This link joins shoulder and elbow of a 10 kg robot arm. Datum: the shoulder axis, arm upright, x forward, y left, z up.

Shoulder reducer output: Ø130, face at y −78, ten M10 threads on Ø104, one 6 mm dowel on that circle. Elbow reducer output, at z 710: Ø112, face at y −74, eight M8 threads on Ø88, one 6 mm dowel. Both housings end at y −66, so the link runs to their right.

Only a stop reaches past them. It meets two turret pads, 130 mm from the shoulder axis at y −46, whose radial faces lie at −51° and 174° from +x towards +z. The arm is then 127° forward or 82° back. The elbow's stop bracket sits on the left face, 91 to 121 mm from the elbow axis, below and behind it. A 28 mm conduit climbs the right side. An earth strap from the turret ends there too, on an M4 screw. Both reducers are greased through the link, by an M8 × 1 plug at each axis, and sealed to it by an O-ring inside the screws: 80 × 2 mm at the shoulder, 66 × 2 mm at the elbow.

Peak torque is 1,500 N m at the shoulder and 600 N m at the elbow. Keep it light; 300 a year.

A light hollow link at 300 a year suits a sand casting in A356 with one core, milled from both sides. The walls are 7 mm, and 14 mm behind the stop. The beam narrows from 158 mm near the shoulder to 114 mm at mid-length, as the moment falls.

The core leaves through two holes in the right side, which are then bored to 40 mm and plugged.

Each reducer output sits in a bored pilot. The floors are 18 mm thick at the shoulder and 16 mm at the elbow, with the screws put in from the right. The dowels stand in radial slots, so the pilots centre and the dowels only clock.

The stop is a post with radial faces, which meet the pads flat. At peak torque it takes 1,500 / 0.13 = 11.5 kN. Above its flared root that gives 11,500 × 26 / 8,570 = 35 MPa.

Behind the post a 7 mm wall would be too weak. It would take 11,500 × 0.043 = 495 N m between side walls 129 mm apart, so at the root's back edge, 37 mm from one of them, it would bend with 495 / 0.129 × 0.037 = 142 N m. On a strip 100 mm wide that is 142,000 / 817 = 174 MPa, and A356-T6 yields at about 165. So this wall is thickened inwards to 14 mm from z 92 to z 175, which adds 0.2 kg. Its middle then lies 46.5 mm from the force, which makes the bending 153 N m, and those 83 mm take it at 153,000 / 2,711 = 56 MPa.

A land below the elbow takes the stop bracket with four M6 screws and two 8 mm dowels. Two faced pads on the right carry the conduit's clamps.

The model, in CadQuery:

```python
"""Upper arm."""

import math
import cadquery as cq

UPPER_ARM = 710
STOCK, DRAFT = 2.5, 1.2  # machining stock on castings; draft in degrees
RISE = STOCK + 1
LEAD_IN = 0.5
CORD = 2
GLAND_DEPTH = 0.8
ZERO_DEPTH = 0.7
PITCH = {3: 0.5, 4: 0.7, 5: 0.8, 6: 1, 8: 1.25, 10: 1.5, 12: 1.75}
TAP_DRILL = {3: 2.5, 4: 3.3, 5: 4.2, 6: 5, 8: 6.8, 10: 8.5, 12: 10.2}
CLEARANCE = {3: 3.4, 4: 4.5, 5: 5.5, 6: 6.6, 8: 9, 10: 11, 12: 13.5}
DRILL_POINT = 140  # carbide drills


def polar(radius, angle, u=0, v=0):
    return u + radius * math.cos(math.radians(angle)), v + radius * math.sin(math.radians(angle))


def bolt_circle(across, count, start=0, centre=(0, 0)):
    return [polar(across / 2, start + 360 * k / count, *centre) for k in range(count)]


def both(size, middle=0):
    return middle - size, middle + size


def oblong(us, vs, r=0):
    return [(us[0], vs[0], r), (us[1], vs[0], r), (us[1], vs[1], r), (us[0], vs[1], r)]


def level(y):
    """A workplane across y, with the part's x and z as its coordinates; it faces -Y."""
    return cq.Workplane("XZ", origin=(0, y, 0))


def outline(plane, corners):
    """A closed outline of corners (u, v, radius) on a workplane; the radius may be left out."""
    runs = []
    for before, corner, after in zip(corners[-1:] + corners[:-1], corners, corners[1:] + corners[:1]):
        p, r = cq.Vector(*corner[:2]), sum(corner[2:])
        if not r:
            runs.append([p])
            continue
        back, on = ((cq.Vector(*end[:2]) - p).normalized() for end in (before, after))
        half = back.getAngle(on) / 2
        reach = r / math.tan(half)
        runs.append([p + back * reach, p + (back + on).normalized() * (r / math.sin(half) - r), p + on * reach])
    here = runs[0][0]
    shape = plane.moveTo(here.x, here.y)
    for run in runs:
        if (run[0] - here).Length > 1e-5:
            shape = shape.lineTo(run[0].x, run[0].y)
        if len(run) == 3:
            shape = shape.threePointArc(run[1], run[2])
        here = run[-1]
    return shape.close()


def spin(profile, centre=(0, 0)):
    """A profile of (diameter, y, round) corners, revolved about the line along y through that x and z."""
    plane = cq.Workplane("XY", origin=(centre[0], 0, centre[1]))
    return outline(plane, [(d / 2, *rest) for d, *rest in profile]).revolve(360, (0, 0, 0), (0, 1, 0))


def holes(side, at, spots, size, depth, kind="plain", fine=0):
    """Holes drilled from one side (1 for +Y, -1 for -Y): plain, tapped or reamed; fine is a fine thread's pitch."""
    if kind == "plain":
        drill, drilled = CLEARANCE[size], depth
        mouth = [(drill, 0)]
    else:
        if kind == "tapped":
            drill = size - fine if fine else TAP_DRILL[size]
            drilled = depth + 3 * (fine or PITCH[size])
        else:
            drill, drilled = round(size - 0.2, 1), depth + 1
        mouth = [(size, 0), (size, -depth), (drill, -depth)]
    tip = drilled + drill / 2 / math.tan(math.radians(DRILL_POINT / 2))
    profile = [(0, 0.5), (mouth[0][0], 0.5), *mouth, (drill, -drilled), (0, -tip)]
    profile = [(d, at + side * z) for d, z in profile]
    return cq.Compound.makeCompound([spin(profile, spot).val() for spot in spots])


# diameter and seat of the output, its bolt circle, bolts and their thread
REDUCER_2 = (130, -78, 104, 10, 10)  # cycloidal, 80N size
REDUCER_3 = (112, -74, 88, 8, 8)  # cycloidal, 42N size
DOWEL, LARGE_DOWEL = (6, 16), (8, 20)  # ISO 2338, half in each piece
DOWEL_GRIP, DOWEL_PLAY = -0.015, 0.05  # their two reamers
DOWEL_SLOT_L = 8  # the dowel of a reducer's carrier stands in a radial slot: the pilot centres, the dowel only clocks
HUB_RING, CARRIER_RING = 80, 66  # bores of the O-rings inside the bolt circles of the reducer outputs: shoulder, elbow
GREASE_PLUG, PLUG_PITCH = 8, 1  # DIN 906, one at each reducer's axis; drawn without their taper

POST_FACES = (14, -2)
ARM_PARTING, ARM_WALL, ARM_ROOM_Z = -98, 7, (92, 580)  # wall and hollow
HUB_D, HUB_FACE, HUB_POCKET_D, HUB_FLOOR = 198, -68, 132, -96
HEAD_D, HEAD_FACE, HEAD_POCKET_D, HEAD_FLOOR, LAND_R, LAND_X = 172, -70, 110, -90, 122, (-61, 49)
HEAD = (0, UPPER_ARM)
HUB_ROWS = [(-68, 44, -104, -84, 4), (-38, 68, -113, -84, 7), (18, 79, -136, -84, 8), (80, 79, -154, -85, 8)]
BEAM_ROWS = [HUB_ROWS[-1], (170, 67, -149, -86, 8), (260, 59, -143, -83, 8), (350, 57, -137, -79, 8), (440, 57, -133, -76, 8), (530, 58, -131, -74, 8), (615, 60, -129, -73, 8)]
HEAD_ROWS = [BEAM_ROWS[-1], (665, 65, -119, -73, 8), (715, 66, -110, -73, 7), (765, 44, -104, -73, 4)]
ARM_POST_X, ARM_POST_Z, ARM_POST_END, ARM_POST_FLARE = 14, (115, 151), -38, (27, -72)
ARM_POST_WALL, ARM_POST_WALL_TOP = 14, 175  # the wall behind the post, which takes the stop's blow, and the z where it starts to thin out
SPARE_ROWS, SPARE_PITCH = ((-25, 567, -74.5), (-10, 167, -86.5)), 18  # x, z and face of the threads for a user's brackets; shut by screws
CORE_HOLE_D, CORE_HOLES = 40, ((175, -148), (395, -135))  # z and face of the plugged core holes
CORE_PLUG_SUNK, CORE_PLUG_H, CORE_BOSS_T = 1.5, 7, 12  # each plug is driven onto a shoulder, with sealant
CLAMPS = ((280, -144), (545, -134))
TIE_BOSS_D, TIE_BOSS_AT, TIE_BOSS_END = 26, (34, 465), -147
CLAMP_X = -10
CLAMP_HALF = 35
CLAMP_W = 26
CLAMP_PITCH = 59
HOOK_R = (91, 121)
HOOK_SCREW_R, HOOK_SCREW_ANGLES = both(7, sum(HOOK_R) / 2), (-106, -118)
HOOK_SCREW_SPOTS = [polar(r, angle, *HEAD) for r in HOOK_SCREW_R for angle in HOOK_SCREW_ANGLES]
HOOK_DOWEL_SPOTS = [polar(sum(HOOK_R) / 2, angle, *HEAD) for angle in (-101, -112)]  # they take the blow
POST_PLATE_SPOTS = [(x, sum(ARM_POST_Z) / 2 + 9) for x in both(9, ARM_POST_X)]
EARTH_BOSS_D, EARTH_BOSS_AT, EARTH_BOSS_FACE = 16, (-40, 242), -152  # for the strap from the turret


def post_outline(grow):
    (low, high), (front, back) = ARM_POST_Z, (math.tan(math.radians(angle)) for angle in POST_FACES)
    return [(low * back - grow, low - min(grow, 2), 3), (low * front + grow, low - min(grow, 2), 3), (high * front + grow, high + min(grow, 2), 3), (high * back - grow, high + min(grow, 2), 3)]


def arm_section(z, half, outer, inner, corner, wall=0):
    """Across the arm: widest at the parting, with rounded corners."""
    lean, half, outer, inner = math.tan(math.radians(DRAFT + 0.5)), half - wall, outer + wall, inner - wall
    right = [(half - (ARM_PARTING - outer) * lean, outer, max(corner - wall, 3)), (half, ARM_PARTING), (half - (inner - ARM_PARTING) * lean, inner, 11 - wall)]
    return outline(cq.Workplane("XY", origin=(0, 0, z)), right + [(-x, *rest) for x, *rest in right[::-1]]).val()


def arm_skin():
    hub, beam, head = (cq.Solid.makeLoft([arm_section(*row) for row in rows]) for rows in (HUB_ROWS, BEAM_ROWS, HEAD_ROWS))
    skin = cq.Workplane(obj=hub).union(beam).union(head)
    for centre, d, face in (((0, 0), HUB_D, HUB_FACE), (HEAD, HEAD_D, HEAD_FACE)):
        skin = skin.union(spin([(0, ARM_PARTING - 9), (d - 44, ARM_PARTING - 9, 10), (d - 3, ARM_PARTING - 3, 3), (d, ARM_PARTING), (d - 1.5, face + STOCK), (0, face + STOCK)], centre))

    # the land beside the head, drawn in z and x
    land = UPPER_ARM - LAND_R
    corners = [(UPPER_ARM - 40, LAND_X[1]), (land + 10, LAND_X[1], 4), (land - 3, -10, 120), (land + 12, LAND_X[0], 4), (UPPER_ARM - 40, LAND_X[0])]
    skin = skin.union(outline(cq.Workplane("ZX", origin=(0, ARM_PARTING, 0)), corners).extrude(HEAD_FACE + STOCK - ARM_PARTING, taper=DRAFT))

    post = [outline(level(y), post_outline(grow)).val() for y, grow in ((ARM_PARTING + 10, ARM_POST_FLARE[0]), (ARM_POST_FLARE[1], 0.5), (ARM_POST_END + STOCK, -0.3))]
    skin = skin.union(cq.Solid.makeLoft(post, True))

    for z, face in CLAMPS:
        corners = oblong(both(CLAMP_HALF + 2, CLAMP_X), both(CLAMP_W / 2 + 2, z), 5)
        skin = skin.union(outline(level(face + 9), corners).extrude(9 + STOCK, taper=5))
    skin = skin.union(spin([(0, TIE_BOSS_END), (TIE_BOSS_D - 1, TIE_BOSS_END, 4), (TIE_BOSS_D + 1, TIE_BOSS_END + 19), (0, TIE_BOSS_END + 19)], TIE_BOSS_AT))
    skin = skin.union(spin([(0, EARTH_BOSS_FACE - STOCK), (EARTH_BOSS_D, EARTH_BOSS_FACE - STOCK, 1), (EARTH_BOSS_D + 3, EARTH_BOSS_FACE + 12), (0, EARTH_BOSS_FACE + 12)], EARTH_BOSS_AT))
    for z, face in CORE_HOLES:
        skin = skin.union(spin([(0, face - STOCK), (CORE_HOLE_D + 16, face - STOCK, 2), (CORE_HOLE_D + 22, face + 5), (0, face + 5)], (0, z)))
    for centre, d in (((0, 0), HUB_POCKET_D), (HEAD, HEAD_POCKET_D)):
        skin = skin.cut(spin([(0, -160), (d + 4, -160), (d, HUB_FLOOR - STOCK, 2), (0, HUB_FLOOR - STOCK)], centre))
    return skin


def arm_room():
    low, high = ARM_ROOM_Z
    room = cq.Workplane(obj=cq.Solid.makeLoft([arm_section(*row, ARM_WALL) for row in BEAM_ROWS]))
    room = room.intersect(cq.Workplane("XY", origin=(0, -115, low)).box(200, 110, high - low, centered=(True, True, False)))
    back, foot = BEAM_ROWS[1][3] - ARM_POST_WALL, low - 2
    room = room.cut(
        cq.Workplane("YZ", origin=(-100, 0, 0))
        .polyline([(back, foot), (back + 40, foot), (back + 40, ARM_POST_WALL_TOP + 40), (back, ARM_POST_WALL_TOP)])
        .close()
        .extrude(200)
    )
    for z, face in CORE_HOLES:
        room = room.cut(spin([(0, face), (CORE_HOLE_D + 20, face), (CORE_HOLE_D + 10, face + CORE_BOSS_T, 2), (0, face + CORE_BOSS_T)], (0, z)))
        room = room.union(spin([(0, face - 30), (CORE_HOLE_D - 2 * STOCK - 2, face - 30), (CORE_HOLE_D - 2 * STOCK, face + 20), (0, face + 20)], (0, z)))
    return room


arm = arm_skin().cut(arm_room())

# rims of the hub and the head
arm = arm.cut(level(HUB_FACE).circle(HUB_D / 2 + 1).extrude(-RISE))
arm = arm.cut(outline(level(HEAD_FACE), oblong(both(HEAD_D / 2 + 2), (UPPER_ARM - LAND_R - 2, UPPER_ARM + HEAD_D / 2 + 2))).extrude(-RISE))

# seats that take the reducers' carriers
for reducer, face, ring, depth, centre in ((REDUCER_2, HUB_FACE, HUB_RING, 22, (0, 0)), (REDUCER_3, HEAD_FACE, CARRIER_RING, 20, HEAD)):
    d, floor, circle, count, bolt = reducer
    gland_d, gland_floor = ring + 2 * CORD, floor - GLAND_DEPTH * CORD
    arm = arm.cut(spin([(0, face + RISE), (d + 2 * LEAD_IN, face + RISE), (d + 2 * LEAD_IN, face), (d, face - LEAD_IN), (d, floor), (gland_d, floor), (gland_d, gland_floor), (0, gland_floor)], centre))
    arm = arm.cut(holes(1, floor, bolt_circle(circle, count, 180 / count, centre), bolt, depth))
    deep = DOWEL[1] / 2 + 1
    arm = arm.cut(level(floor - deep).center(*polar(circle / 2, 0, *centre)).slot2D(DOWEL_SLOT_L, DOWEL[0] + DOWEL_PLAY).extrude(-deep))

# the land's threads and dowels
arm = arm.cut(holes(1, HEAD_FACE, HOOK_SCREW_SPOTS, 6, 14, "tapped"))
arm = arm.cut(holes(1, HEAD_FACE, HOOK_DOWEL_SPOTS, LARGE_DOWEL[0] + DOWEL_GRIP, LARGE_DOWEL[1] / 2, "reamed"))

# the post's end and the arm's tip
arm = arm.cut(outline(level(ARM_POST_END), post_outline(4)).extrude(-RISE))
arm = arm.cut(holes(1, ARM_POST_END, POST_PLATE_SPOTS, 3, 5.5, "tapped"))
arm = arm.cut(outline(level(ARM_PARTING - 14), oblong(both(40), (-HUB_D / 2 - 26, -HUB_D / 2 + 1.5), 10)).extrude(-48))

# at the elbow's zero it faces a notch in the elbow's housing
zero_start, zero_end = -HEAD_D / 2 - 3, -REDUCER_3[0] / 2 + 3
arm = arm.cut(
    cq.Workplane("YZ", origin=(zero_start, HEAD_FACE, UPPER_ARM))
    .polyline([(-ZERO_DEPTH, 0), (3 - ZERO_DEPTH, 3), (3 - ZERO_DEPTH, -3)])
    .close()
    .extrude(zero_end - zero_start)
)

for x, z, face in SPARE_ROWS:
    spots = [(x - SPARE_PITCH, z), (x, z), (x + SPARE_PITCH, z)]
    arm = arm.cut(level(face).pushPoints(spots).circle(9 / 2).extrude(-2))
    arm = arm.cut(holes(1, face, spots, 4, ARM_WALL + 2, "tapped"))

# pocket floors and their grease plugs
arm = arm.cut(level(HUB_FLOOR).circle((HUB_POCKET_D - 6) / 2).extrude(RISE))
arm = arm.cut(level(HEAD_FLOOR).center(*HEAD).circle((HEAD_POCKET_D - 5) / 2).extrude(HEAD_FLOOR - HUB_FLOOR + STOCK + 0.5))
arm = arm.cut(holes(-1, HUB_FLOOR, [(0, 0)], GREASE_PLUG, 21, "tapped", PLUG_PITCH))
arm = arm.cut(holes(-1, HEAD_FLOOR, [HEAD], GREASE_PLUG, 19, "tapped", PLUG_PITCH))

for z, face in CORE_HOLES:
    wide, floor = CORE_HOLE_D + 8, face + CORE_PLUG_SUNK + CORE_PLUG_H
    arm = arm.cut(spin([(0, face - RISE), (wide, face - RISE), (wide, face + 1), (CORE_HOLE_D + 2 * LEAD_IN, face + 1), (CORE_HOLE_D, face + 1 + LEAD_IN), (CORE_HOLE_D, floor), (0, floor)], (0, z)))

for z, face in CLAMPS:
    arm = arm.cut(level(face).center(CLAMP_X, z).rect(2 * (CLAMP_HALF + 6), CLAMP_W + 12).extrude(RISE))
    arm = arm.cut(holes(-1, face, [(x, z) for x in both(CLAMP_PITCH / 2, CLAMP_X)], 5, 13, "tapped"))

arm = arm.cut(level(EARTH_BOSS_FACE).center(*EARTH_BOSS_AT).circle((EARTH_BOSS_D + 3) / 2).extrude(RISE))
arm = arm.cut(holes(-1, EARTH_BOSS_FACE, [EARTH_BOSS_AT], 4, 10, "tapped"))

result = arm
```
